- Holds the two ball bearings on which a motor's rotor turns, inside the knee drive of a running robot.
- Datum: the gear-side face of the housing's bulkhead; depths toward the motor.
- Bulkhead: aluminium, 3.5 mm thick, bore 28.02 mm, with three countersunk holes for M2.5 screws on a 34.5 mm circle, entered from the gear side.
- Bearings: 12 × 24 × 6 mm. One lies at depth 0 to 6, the other at 32.4 to 38.4. They go in from opposite ends, and the distance between them must hold.
- Rotor: turns round the sleeve with a bore of 68.6 mm from depth 8 on; its web starts at depth 39, and bears on the inner ring of the bearing there over a 0.6 mm shim. On the gear side, the shaft's collar bears on the other inner ring at depth 0.
- 3600 rpm, 12 N m peak, footfall shocks, up to 70 K above room temperature.
- 40 a year.

The bulkhead is thin, so it can't hold two spaced bearings by itself. A sleeve screwed to it reaches into the hollow rotor, to a depth of 38.4 mm, and puts the bearings 32.4 mm apart, centre to centre, under the rotor. It ends 0.6 mm short of the rotor's web.

The outside is 28 mm, a close fit in the bulkhead. A 40 mm flange, 3 mm thick, lies on the motor side and has the three M2.5 threads. Each bearing seat ends at a shoulder 1 mm high, and the metal between the shoulders keeps the spacing.

The seats are 23.985 mm, a light press. At 70 K warmer the aluminium outgrows the steel ring by about 0.02 mm, so the press is lost and roughly 0.005 mm of play is left. I accept that, since the outer rings stand still and can't leave their seats: the shoulders stop them inward, and the shaft's collar and the rotor's web, through the inner rings, stop the bearings outward.

It is turned from 7075 bar, parted off and finished in a collet; the flange is tapped on the mill.

CAD program (OpenSCAD, mm):

```openscad
// Knee bearing sleeve. z = 0 is the drive's mounting face; the bulkhead's gear-side face, the brief's datum, is at z = -32.1, and depths run toward -z.

$fn = 96;
eps = 0.01;

SLEEVE_SCREW = 2.5;  // thread
GEAR_GAP = 0.3;
ROTOR_SHIM_T = 0.6;

bearing_t = 13;
bearing_front = 5.5;
bulkhead_t = 3.5;
web = 2;
winding = 5.5;
shaft_bearing_od = 24;  // 6901
shaft_bearing_t = 6;
stage_faces = [7, 12];
stack = 30;

// The drive's stack, from its output bearing back to the sleeve's rear
gear_front = bearing_front - bearing_t;
gear_rear = gear_front - 1 - stage_faces[0] - stage_faces[1] - 2 * (web + GEAR_GAP);
bulkhead = gear_rear - bulkhead_t;
stack_front = bulkhead - 1 - winding;
stack_rear = stack_front - stack;
bell_rear = stack_rear - 3;
bell_web = bell_rear + 4;
sleeve_rear = bell_web + ROTOR_SHIM_T;
sleeve = shaft_bearing_od + 4;
sleeve_flange = min(bulkhead_t, 3);

bore = shaft_bearing_od - 0.015;
flange = bulkhead - sleeve_flange;
front = gear_rear - shaft_bearing_t;
rear = sleeve_rear + shaft_bearing_t;

function point(corner) = [corner[0] / 2, corner[1]];
function toward(p, q, distance) = p + (q - p) / norm(q - p) * distance;

// A turned section from corners (diameter, z); a third number chamfers that corner.
module half_section(corners) {
    n = len(corners);
    polygon([
        for (i = [0 : n - 1])
            let (
                here = corners[i],
                a = point(corners[(i + n - 1) % n]),
                p = point(here),
                b = point(corners[(i + 1) % n])
            )
            each len(here) > 2 ? [toward(p, a, here[2]), toward(p, b, here[2])] : [p]
    ]);
}

module turned(corners) {
    rotate_extrude() half_section(corners);
}

module ring_of(count, pcd, z, start = 0) {
    for (k = [0 : count - 1])
        rotate([0, 0, start + 360 * k / count])
            translate([pcd / 2, 0, z])
                children();
}

difference() {
    turned([
        [bore, gear_rear, 0.3],
        [sleeve, gear_rear, 0.3],
        [sleeve, bulkhead],
        [sleeve + 12, bulkhead],
        [sleeve + 12, flange, 0.2],
        [sleeve, flange],
        [sleeve, sleeve_rear, 0.3],
        [bore, sleeve_rear, 0.3],
        [bore, rear],
        [bore - 2, rear],
        [bore - 2, front],
        [bore, front]
    ]);
    ring_of(3, sleeve + 6.5, flange - eps, 60)
        cylinder(d = SLEEVE_SCREW, h = sleeve_flange + 2 * eps);
}
```
